A network module needs its type, serial number and laser marking readable whenever it is out of its cage. The marking goes on the plated metal roof, in a recess 35.1 mm long, 12.1 wide and 0.2 deep with corners of 0.3 radius; the roof slides close under the cage, so nothing may stand above the recess. It sees 0 to 70 °C and repeated handling, is applied after each module has been tested and given its data, and is needed 500,000 times a year.

Because each module's data is known only after test, I print on a self-adhesive web and don't mark the casting. Polyester stands the 70 °C and the handling, and a steel-rule die cuts it at this volume.

At 0.1 thick it lies 0.1 below the roof, so the cage doesn't rub it. The outline is 34.4 x 11.6. That leaves 0.7 of total play along the recess and 0.5 across it for placing. The corners have a radius of 0.8, larger than the recess's 0.3, so they stay clear of its corners and are harder to lift than square ones.

CAD program (CadQuery, mm):

```python
"""Label."""

import cadquery as cq

LABEL_L = 34.4
LABEL_W = 11.6
LABEL_T = 0.1
LABEL_R = 0.8

result = (
    cq.Workplane("XY")
    .rect(LABEL_L, LABEL_W)
    .extrude(LABEL_T)
    .edges("|Z")
    .fillet(LABEL_R)
)
```
